Four corner posts join the base plate of a mobile laser cabinet to its top plate, 819 mm above; 600 are needed a year. From the post's foot and its centre line, M4 screws hold the side panel 21 mm outward at heights 75 and 789, the front or rear panels 25 mm inward at 67, 695, 753 and 811, and a cooler's carrier, on the inner face, 25 mm inward at 255 and 555. On one post a cover switch takes two M3 screws on the inner face, 25 mm outward at 624 and 646. Someone hauling on the cabinet's top pushes it forward or back with 200 N, shared by the four posts, which are fixed at both ends.

The screws need a broad face and the push needs little depth, so I take 70 × 20 mm steel box section with a 2 mm wall. It is sawn to 819 mm and welded to both plates. Each post sees 50 N × 410 mm = 20.5 N m, which is about 10 MPa across the 20 mm depth, with the holes taken off.

A 2 mm wall is too thin for a good M4 thread, so the holes are 6 mm for M4 rivet nuts and 5 mm for the M3 pair. All go through both walls. Turned half round, the same post then serves left or right, and its inner face can carry the cooler and the switch. One drill jig makes all 600. The cost is some idle holes in every post.

The part in CadQuery (millimetres):

```python
"""Post. Drilled for rivet nuts through both walls, so that one post serves all four corners."""

import cadquery as cq

PLATE = 5  # frame plates
BASE_Z, TOP_Z = 180, 1004  # undersides of the base and top plates
FLOOR_Z = BASE_Z + PLATE
NUT_HEAD = 1
FRAME_W = 524
POST_W, POST_D, TUBE_WALL, TUBE_R = 70, 20, 2, 3
POST_X = (FRAME_W - POST_W) / 2
SIDE_SCREW_X, DOOR_SCREW_X = 248, 202
SIDE_SCREW_Z, DOOR_SCREW_Z, STRIP_SCREW_Z, COOLER_SCREW_Z = (260, 974), (252, 880), (938, 996), (440, 740)
SWITCH_AT = (252, 820)  # cover switch, on the rear right post; the side panel presses it in
RIVET_NUTS = {3: (5, 8, 0.8, 6.9, 3.7), 4: (6, 9, NUT_HEAD, 7.7, 4.5)}  # hole, head and its height, depth as set, thread


def rounded_bar(w, h, length, radius):
    return cq.Workplane("XY").rect(w, h).extrude(length).edges("|Z").fillet(radius)


holes = [(SIDE_SCREW_X, z) for z in SIDE_SCREW_Z] + [(DOOR_SCREW_X, z) for z in DOOR_SCREW_Z + STRIP_SCREW_Z + COOLER_SCREW_Z]
length = TOP_Z - FLOOR_Z
post = rounded_bar(POST_W, POST_D, length, TUBE_R).cut(
    rounded_bar(POST_W - 2 * TUBE_WALL, POST_D - 2 * TUBE_WALL, length, TUBE_R - TUBE_WALL)
)

# the front face, in the frame's coordinates
front = cq.Workplane("XZ", origin=(-POST_X, -POST_D / 2, -FLOOR_Z))
post = (
    post.copyWorkplane(front)
    .pushPoints(holes)
    .hole(RIVET_NUTS[4][0], POST_D)
    .copyWorkplane(front)
    .pushPoints([(SWITCH_AT[0], SWITCH_AT[1] + z) for z in (-11, 11)])
    .hole(RIVET_NUTS[3][0], POST_D)
)

result = post
```
